Please design the lower half of the sealed chassis for a 10 kg robotic mower. Origin on the ground under the rear axle, x forward, z up, in mm.

- Wheel drives: axis at z 100, mounting faces at y ±116. The gearmotors, 42 in diameter, reach 97 inward. Flange screws sit 27 fore and aft, 17 up and down.
- Caster stems, 8 in diameter, at x 340, y ±100. They turn, and drop 12. Keep clear below z 92 round them. A pin and a washer on each stem, 16 across, turn with it between z 101 and 106.
- Cutter carriage, 76 in diameter, travels 40 through the floor at x 215. Its guard, 195 across, rises to z 82. Its two 8 mm guide rods end at z 87, y ±69. A rubber sleeve with a 112 mm cuff seals the opening.
- Battery, 80 x 156 x 24, enters from below, centred at x -18, underside at z 46, without opening the sealed room.
- The upper housing meets you at z 132 on a 3 mm square seal, with 14 screws outside it.
- The battery's lid closes the opening at z 42 with a foam gasket and six screws. The battery's socket, 14 x 5.6, passes through to the sealed room at x -32, y 66.
- Inside, the main board, 178 x 172, lies at z 128, and the nose board, 36 x 140, at z 109, centred at x 315. The main switch, 16 in diameter, sits in the floor at x 57, y 70.
- The mower's shell stands on four rubber posts with M4 screws, at z 132: two at x -68, y ±123, two at x 296, y ±137.

People carry the mower by this part. It lives outdoors; 30,000 a year.

So many seats in one piece call for injection moulding. I choose PP with 30 % glass, with 3.5 mm walls: it shrugs off water and is stiff enough to hold the drives in line.

The floor lies at z 42 round the battery and steps up to z 96 ahead of it, 14 mm above the raised guard. The battery gets a recess with its own roof at z 73, to keep the sealed room shut. The hole for the battery's socket leaves a gap of 0.2 mm all round, and the socket's flange stands 7.5 mm above the roof, so by itself it would leave the gap open whenever the lid is off. I therefore have a strip of butyl tape, 2 mm thick, 9 mm high and 44 mm long, wound round the socket under its flange before it is fitted; the socket's screws then squeeze it by 1.5 mm onto the roof. The bosses for these screws leave 2.1 mm beside the socket's long sides, so the strip's ends meet on a short one. A socket that has been taken out needs a new strip. Round the carriage's opening stands a collar, 112 mm outside and up to z 111, for the sleeve.

Each caster tower takes two bushes, between z 107 and 130. Its bore opens into the sealed room, so a rubber cap is pushed over its top, with room for the stem's end. I ream their seats after moulding, since draft would leave them tapered. One guide rod enters a close hole, the other a slot with 1 mm of play each way, so their distance may vary. Slides form the drive seats in the side walls. A flange stiffens the rim and carries the seal's groove beside it, and a handle with 25 mm of finger room is moulded on the tail.

The part in CadQuery (millimetres):

```python
"""Tub."""

import math
import cadquery as cq


def polar(radius, degrees, centre=(0, 0)):
    return (centre[0] + radius * math.cos(math.radians(degrees)), centre[1] + radius * math.sin(math.radians(degrees)))


def sides(*spots):
    """Each spot (x, y, ...) on the right and on the left."""
    return [(x, way * y, *rest) for x, y, *rest in spots for way in (-1, 1)]


def whole(half):
    """The closed outline from its left half, listed from tail to nose."""
    return [*[(x, -y, *r) for x, y, *r in half], *[p for p in half[::-1] if p[1]]]


def oblong(x0, x1, y0, y1, radius=0):
    return [(x0, y0, radius), (x1, y0, radius), (x1, y1, radius), (x0, y1, radius)]


TUB_WALL, WALL, THIN, RIB, DRAFT = 3.5, 3, 2.5, 1.6, 1.5  # moulded walls, rib tips and draft
ROUND = 1.5
THIN_ROUND = 1.2
WHEEL_D = 200
AXLE_Z = WHEEL_D / 2
RIM_Z, FLANGE_W, FLANGE_Z, SEAL_W, SEAL_OFF = 132, 7, 126.5, 3, 2.3
TUB_PLAN = whole([(-88, 106, 20), (235, 106, 60), (290, 119, 60), (361, 119, 26)])
TUB_LOW, TUB_HIGH, TUB_STEP = 42, 96, (72, 93)  # floor round the battery and over the cutter's guard, x of the slope between them
RIM_SCREWS = [(*spot, (0, -math.copysign(1, spot[1]))) for spot in sides((-46, 116.5), (55, 116.5), (135, 116.5), (215, 116.5), (322, 129.5))]
RIM_SCREWS += [(*spot, (1, 0)) for spot in sides((-98.5, 56))] + [(*spot, (-1, 0)) for spot in sides((369.5, 55))]  # x, y, way to the wall
POSTS = sides((-68, 123, 202), (296, 137, 185))
HANDLE = [(-84, -72), (-84, -58), (-120, -58, 6), (-120, 58, 6), (-84, 58), (-84, 72), (-136, 72, 18), (-136, -72, 18)]  # the rear rim screws stand against its legs, clear of the fingers
BAY, BAY_Z = oblong(-58, 22, -86, 86, 6), 73
LID_RIB_Y = 42
LID_SCREWS = sides((-70, LID_RIB_Y), (-18, 97), (34, LID_RIB_Y))
SWITCH_AT = (57, 70)
SWITCH_D = 16
PLUG_AT = (-32, 66)
PLUG = oblong(-7, 7, -2.8, 2.8, 1)
SOCKET_SCREWS = [(PLUG_AT[0], PLUG_AT[1] + y) for y in (-8, 8)]
SOCKET_SEAT = 84  # butyl tape round the socket fills the 7.5 between the roof and its flange
CLIPS = [(185, 92), (245, 92)]
CLIP_Z = 120
LOOM_D = 4
MAIN_Z = 128
MAIN_SCREWS = [*sides((-48, 66), (-36, 22), (48, 48), (105, 78)), (105, 0)]
NOSE_BOARD_AT = (315, 0, 109)
NOSE_BOARD_SCREWS = sides((0, 40))
DRIVE_Y = 116
GEARBOX_D = 42
DRIVE_SCREWS = sides((-27, 17), (27, 17))
RING_RECESS = (2.4, 1.55)
SPINDLE_X = 215
WELL_D = 112
WELL_Z = 111
CUFF_Z = 104
ROD_Y = 69
ROD_D = 8
ROD_Z = 87
ROD_FUNNEL = 3
FORK_PLAY = 1
BUSH_D = 10
CASTERS = sides((340, 100))
CASTER_TOWER = (107.1, 130)
BIG, MID, SMALL = 4.2, 3.5, 2.9  # thread-forming screws
INSIDE, OUTSIDE = -1, 1


def lean(height, degrees=DRAFT):
    return abs(height) * math.tan(math.radians(degrees))


def parts(*shapes):
    """Several bodies on one workplane, to be joined or cut together."""
    return cq.Workplane().newObject(shapes)


def turned(profile, at=(0, 0)):
    """A profile of (radius, z) turned about the upright through at."""
    return cq.Workplane("XZ").polyline(profile).close().revolve(360, (0, 0, 0), (0, 1, 0)).translate((*at[:2], 0)).solids().val()


def peg(at, d, z0, z1, draft=0.0):
    """A round body, d across at z0, that widens by the draft toward z1."""
    return turned([(0, z0), (d / 2, z0), (d / 2 + math.copysign(lean(z1 - z0, draft), draft), z1), (0, z1)], at)


def cored(at, screw, z0, z1):
    """The cored hole for a thread-forming screw, from its mouth at z0."""
    way, r = math.copysign(1, z1 - z0), 0.4 * screw
    return turned([(0, z0 - way), (r + 0.4, z0 - way), (r + 0.4, z0), (r + 0.05, z0 + 0.6 * way), (r + 0.05 - lean(z1 - z0, 0.6), z1), (0, z1)], at)


def outline(corners, z=0.0, grow=0.0):
    """A closed wire through corners (x, y, radius), listed anticlockwise, grown outward on all sides."""
    spots, edges, ends = [cq.Vector(c[0], c[1], z) for c in corners], [], []
    for k, c in enumerate(corners):
        before, after = (spots[k] - spots[k - 1]).normalized(), (spots[(k + 1) % len(spots)] - spots[k]).normalized()
        turn = math.atan2(before.cross(after).z, before.dot(after))
        out = (before + after).cross(cq.Vector(0, 0, 1)).normalized()
        spot = spots[k] + out * (grow / math.cos(turn / 2))
        radius = max(c[2] + math.copysign(1, turn) * grow, 0.3) if len(c) > 2 and c[2] else 0
        reach = radius * math.tan(abs(turn) / 2)
        ends.append((spot - before * reach, spot - out * math.copysign(radius * (1 / math.cos(turn / 2) - 1), turn), spot + after * reach, radius))
    for k, (start, middle, end, radius) in enumerate(ends):
        edges.append(cq.Edge.makeLine(ends[k - 1][2], start))
        if radius:
            edges.append(cq.Edge.makeThreePointArc(start, middle, end))
    return cq.Wire.assembleEdges(edges)


def stack(corners, *levels):
    """A drafted body on one outline, through levels (z, grow)."""
    return cq.Solid.makeLoft([outline(corners, z, grow) for z, grow in levels], True)


def prism(corners, z0, z1, draft=0.0, grow=0.0):
    """The outline at z0 carried to z1, widening by the draft."""
    if not draft:
        return cq.Solid.extrudeLinear(cq.Face.makeFromWires(outline(corners, z0, grow)), cq.Vector(0, 0, z1 - z0))
    return stack(corners, (z0, grow), (z1, grow + math.copysign(lean(z1 - z0, draft), draft)))


def across(corners, y0, y1):
    """A side profile of corners (x, z, radius) carried from y0 to y1."""
    return prism(corners, -y1, -y0).moved(cq.Location(cq.Plane.named("XZ")))


def rib(a, b, z0, z1, tip=RIB):
    """A rib from a to b, tip thick at its free edge z0 and thicker toward its root z1."""
    a, b = cq.Vector(*a[:2]), cq.Vector(*b[:2])
    way = (b - a).normalized()
    side = cq.Vector(-way.y, way.x) * (tip / 2)
    return prism([(p.x, p.y) for p in (a - side, b - side, b + side, a + side)], z0, z1, 0.6)


def boss(at, screw, seat, root):
    return peg(at, 2 * screw + 0.2, seat, root, 0.6)


def creases(body, way, least=25):
    """The edges at which the skin of body folds by more than least degrees: way is INSIDE or OUTSIDE."""
    shape, found = body.val(), []
    for edge in shape.Edges():
        beside = edge.ancestors(shape, "Face").Faces()
        if len(beside) != 2:
            continue
        middle = edge.positionAt(0.5)
        a, b = [face.normalAt(middle) for face in beside]
        if math.degrees(a.getAngle(b)) > least:
            # a small step back from the second face stays on the first one only if the fold is an outside one
            step = middle + (a * a.dot(b) - b).normalized() * 0.05
            outside = cq.Vertex.makeVertex(*step.toTuple()).distance(beside[0]) < 0.02
            if outside == (way == OUTSIDE):
                found.append(edge)
    return found


def on_level(edges, *levels):
    """Those of the edges that lie on one of the levels."""
    return [edge for edge in edges if any(all(abs(edge.positionAt(t).z - z) < 0.01 for t in (0, 0.3, 0.6)) for z in levels)]


def tub_body(wall=0.0):
    body = cq.Workplane(obj=prism(TUB_PLAN, RIM_Z + wall, TUB_LOW - 5, -1, -wall))
    body = body.intersect(across([(-120, TUB_LOW + wall), (TUB_STEP[0] - 0.7 * wall, TUB_LOW + wall, 8 - wall), (TUB_STEP[1] - 0.7 * wall, TUB_HIGH + wall, 5 + wall), (400, TUB_HIGH + wall), (400, 150), (-120, 150)], -150, 150))
    body = body.cut(prism(BAY, BAY_Z + wall, TUB_LOW - 1, 1, wall))
    folds = [edge for edge in creases(body, OUTSIDE) if edge.positionAt(0.5).z < RIM_Z - 1]
    mouth = [edge for edge in folds if BAY[0][0] - 6 < edge.positionAt(0.5).x < BAY[1][0] + 6 and abs(edge.positionAt(0.5).y) < BAY[2][1] + 6]  # outside, the lid's gasket lies beside it
    body = body.newObject([edge for edge in folds if wall or edge not in mouth]).fillet(ROUND + TUB_WALL - wall)
    body = body.newObject(creases(body, INSIDE)).fillet(ROUND + wall)
    return body.cut(parts(*[peg(at, 18.5 + 1.5 * wall, CASTER_TOWER[0] + wall, TUB_HIGH - 1, 2) for at in CASTERS]))


def seal_ring(z0, z1, width, draft=0.0):
    """A band along the rim's groove, width wide at z0."""
    return cq.Workplane(obj=prism(TUB_PLAN, z0, z1, draft, SEAL_OFF + width / 2)).cut(prism(TUB_PLAN, z0, z1, -draft, SEAL_OFF - width / 2))


def ear(x, y, way, radius, reach, z0, z1):
    """A lug with a round end at x, y that reaches back to the wall."""
    lug = prism([(-radius, -radius, radius - 0.5), (reach, -radius - 2), (reach, radius + 2), (-radius, radius, radius - 0.5)], z0, z1, -1)
    return lug.moved(cq.Location((x, y, 0), (0, 0, 1), math.degrees(math.atan2(way[1], way[0]))))


def drive_frame(way):
    return cq.Location(cq.Plane((0, way * DRIVE_Y, AXLE_Z), (1, 0, 0), (0, way, 0)))


def bush_seats(at, z0, z1, stock):
    """The bore for two flanged bushes, one from each end. stock: what is still to be reamed from it."""
    r, middle = (BUSH_D - stock) / 2, (z0 + z1) / 2
    mouth, waist = BUSH_D / 2 + 0.4, r - (stock and lean(middle - z0, 0.55))
    return turned([(0, z0 - 1), (mouth, z0 - 1), (mouth, z0), (r, z0 + mouth - r), *[(waist, middle)] * (stock > 0), (r, z1 - mouth + r), (mouth, z1), (mouth, z1 + 1), (0, z1 + 1)], at)


def rod_socket(at, d, mouth, end, funnel):
    r, way = d / 2, math.copysign(1, end - mouth)
    return turned([(0, mouth - way), (r + funnel, mouth - way), (r + funnel, mouth), (r, mouth + way * 4 / 3 * funnel), (r, end), (0, end)], at)


def rod_slot(x):
    """The plan of a slot in which the left rod finds its own distance from the right one."""
    r = ROD_D / 2 + 0.1
    return oblong(x - r, x + r, ROD_Y - r - FORK_PLAY, ROD_Y + r + FORK_PLAY, r - 0.3)


def gearbox_bore():
    r, (wide, deep) = GEARBOX_D / 2, RING_RECESS
    return turned([(0, 1), (r + wide + 0.1, 1), (r + wide + 0.05, -deep), (r + 0.3, -deep), (r + 0.15, -16), (0, -16)])


def plug_hole(at, z0, z1, play):
    """For an MR30 plug."""
    return prism(PLUG, z0, z1, grow=play).moved(cq.Location((*at, 0)))


stock = 0.0

floor, well, rod, slot, rod_floor = TUB_HIGH + TUB_WALL, (SPINDLE_X, 0), (SPINDLE_X, -ROD_Y), rod_slot(SPINDLE_X), ROD_Z - 0.3
under = lambda x: BAY_Z if x < 0 else TUB_LOW if x < TUB_STEP[0] else TUB_HIGH
nose_screws = [(NOSE_BOARD_AT[0] + x, y) for x, y in NOSE_BOARD_SCREWS]
to_wall, round_tie = lambda y: (0, -math.copysign(1, y)), peg(well, WELL_D + 20, CUFF_Z - 1, RIM_Z, 45)

room = tub_body(TUB_WALL).cut(parts(
    peg(well, WELL_D, WELL_Z, TUB_HIGH, 1),
    *[peg(at, 11, MAIN_Z - 11, under(at[0]), 1) for at in MAIN_SCREWS],
    *[boss(at, SMALL, NOSE_BOARD_AT[2], TUB_HIGH) for at in nose_screws],
))
room = room.newObject([edge for edge in on_level(creases(room, OUTSIDE), TUB_LOW + TUB_WALL, BAY_Z + TUB_WALL, floor) if abs(edge.positionAt(0.5).y) < CASTERS[1][1] - 15]).fillet(THIN_ROUND)
room = room.cut(parts(
    *[boss(at, SMALL, MAIN_Z, MAIN_Z - 12) for at in MAIN_SCREWS],
    *[boss(at, MID, TUB_LOW + 14, TUB_LOW) for at in LID_SCREWS],
    *[rib((x, y), (x, math.copysign(110, y)), TUB_LOW + 13, TUB_LOW, 4) for x, y in LID_SCREWS[2:4]],
    *[boss(at, SMALL, SOCKET_SEAT, BAY_Z) for at in SOCKET_SCREWS],
    *[peg(at, BUSH_D + 5.5, CASTER_TOWER[1], CASTER_TOWER[0], 1) for at in CASTERS],
    *[rib(polar(BUSH_D / 2 + 1, a, at), polar(28, a, at), CASTER_TOWER[1] - 8, TUB_HIGH, 2) for at in CASTERS for a in (0, 90, 180, 270)],
    *[rib(polar(WELL_D / 2 - 1, a, well), polar(175, a, well), floor + 8, TUB_HIGH, 2).cut(round_tie) for a in (55, 125, 235, 305)],
    *[rib((TUB_STEP[1] + 5, y), (SPINDLE_X - 47, y), floor + 8, TUB_HIGH, 2).cut(round_tie) for y in (-28, 28)],
    *[rib((x, way * 88), (x, way * 110), BAY_Z, TUB_LOW, 2) for x in (-40, 4) for way in (-1, 1)],
    *[rib((x0, y), (x1, y), BAY_Z - 8, TUB_LOW, 2) for x0, x1 in ((-90, -60), (24, TUB_STEP[1])) for y in (-28, 28)],
    *[rib((x, y - 6), (x, y + 25), CLIP_Z + 8, TUB_HIGH, 2) for x, y in CLIPS],
))

grip_room = cq.Workplane(obj=prism(HANDLE, RIM_Z - WALL, RIM_Z - 19, 1, -WALL - 0.3))
grip_room = grip_room.newObject([edge for edge in on_level(grip_room.edges().vals(), RIM_Z - WALL) if edge.positionAt(0.5).x < TUB_PLAN[0][0] - FLANGE_W]).fillet(ROUND)
grip_room = grip_room.cut(prism(TUB_PLAN, RIM_Z, FLANGE_Z, -1, FLANGE_W)).cut(prism(TUB_PLAN, RIM_Z, TUB_LOW, -1))

tub = tub_body().union(prism(TUB_PLAN, RIM_Z, FLANGE_Z, -1, FLANGE_W))
tub = tub.newObject(on_level(creases(tub, INSIDE), FLANGE_Z)).fillet(THIN_ROUND)
tub = tub.union(parts(
    *[ear(x, y, way, 5.5, 6, RIM_Z, RIM_Z - WALL) for x, y, way in RIM_SCREWS],
    *[peg(at, 2 * BIG + 0.4, RIM_Z - 1, RIM_Z - 15, -0.6) for at in RIM_SCREWS],
    *[ear(x, y, to_wall(y), 9.5, 13, RIM_Z, RIM_Z - WALL) for x, y, _ in POSTS],
    *[rib((x + dx, y + math.copysign(3, y)), (x + dx, y - math.copysign(22, y)), RIM_Z - 14, RIM_Z - 1, 2) for x, y, _ in POSTS for dx in (-7, 7)],
    peg(rod, ROD_D + 5, rod_floor - THIN, TUB_HIGH + 1, 1),
    prism(slot, rod_floor - THIN, TUB_HIGH + 1, 1, THIN),
))
tub = tub.union(prism(HANDLE, RIM_Z, RIM_Z - 18, -1)).cut(grip_room)

# seats of the wheel drives
drive_seats = [peg((0, 0), GEARBOX_D + 8.4, 0, -13, 0.6), *[boss(at, BIG, 0, -13) for at in DRIVE_SCREWS]]
tub = tub.union(parts(*[seat.moved(drive_frame(way)) for way in (-1, 1) for seat in drive_seats]))
tub = tub.cut(room)

groove = seal_ring(RIM_Z - SEAL_W, RIM_Z + 1, SEAL_W + 1.1, 1)
tub = tub.cut(groove.newObject(on_level(groove.edges().vals(), RIM_Z - SEAL_W)).fillet(0.5))

drive_bores = [gearbox_bore(), *[cored(at, BIG, 0, -12) for at in DRIVE_SCREWS]]
tub = tub.cut(parts(*[bore.moved(drive_frame(way)) for way in (-1, 1) for bore in drive_bores]))

tub = tub.cut(parts(
    peg(well, WELL_D - 2 * THIN, WELL_Z + 1, TUB_HIGH - 1, 1),
    peg(SWITCH_AT, SWITCH_D + 0.2, TUB_LOW - 1, TUB_LOW + 4),
    plug_hole(PLUG_AT, BAY_Z - 1, BAY_Z + 4, 0.2),
    *[cored(at, SMALL, SOCKET_SEAT, SOCKET_SEAT - 8.7) for at in SOCKET_SCREWS],
    *[peg(at, 5.5, MAIN_Z - 11 - THIN, under(at[0]) - 1, 1) for at in MAIN_SCREWS],
    *[cored(at, SMALL, MAIN_Z, MAIN_Z - 10.5) for at in MAIN_SCREWS],
    *[cored(at, SMALL, NOSE_BOARD_AT[2], floor) for at in nose_screws],
    *[cored(at, MID, TUB_LOW, TUB_LOW + 11.5) for at in LID_SCREWS],
    *[cored(at, BIG, RIM_Z, RIM_Z - 16) for at in RIM_SCREWS],
    *[peg(at, 4.5, RIM_Z - 4, RIM_Z + 1) for at in POSTS],
    *[rib((x - 3, y), (x + 3, y), CLIP_Z - LOOM_D / 2 - 0.2, CLIP_Z + 9, LOOM_D + 0.2) for x, y in CLIPS],
    rod_socket(rod, ROD_D + 0.15, floor, rod_floor, ROD_FUNNEL),
    stack(slot, (floor + 1, ROD_FUNNEL + 0.75), (floor - 4 / 3 * ROD_FUNNEL, 0.1), (rod_floor, 0)),
    *[bush_seats(at, *CASTER_TOWER, stock) for at in CASTERS],
))

result = tub
```
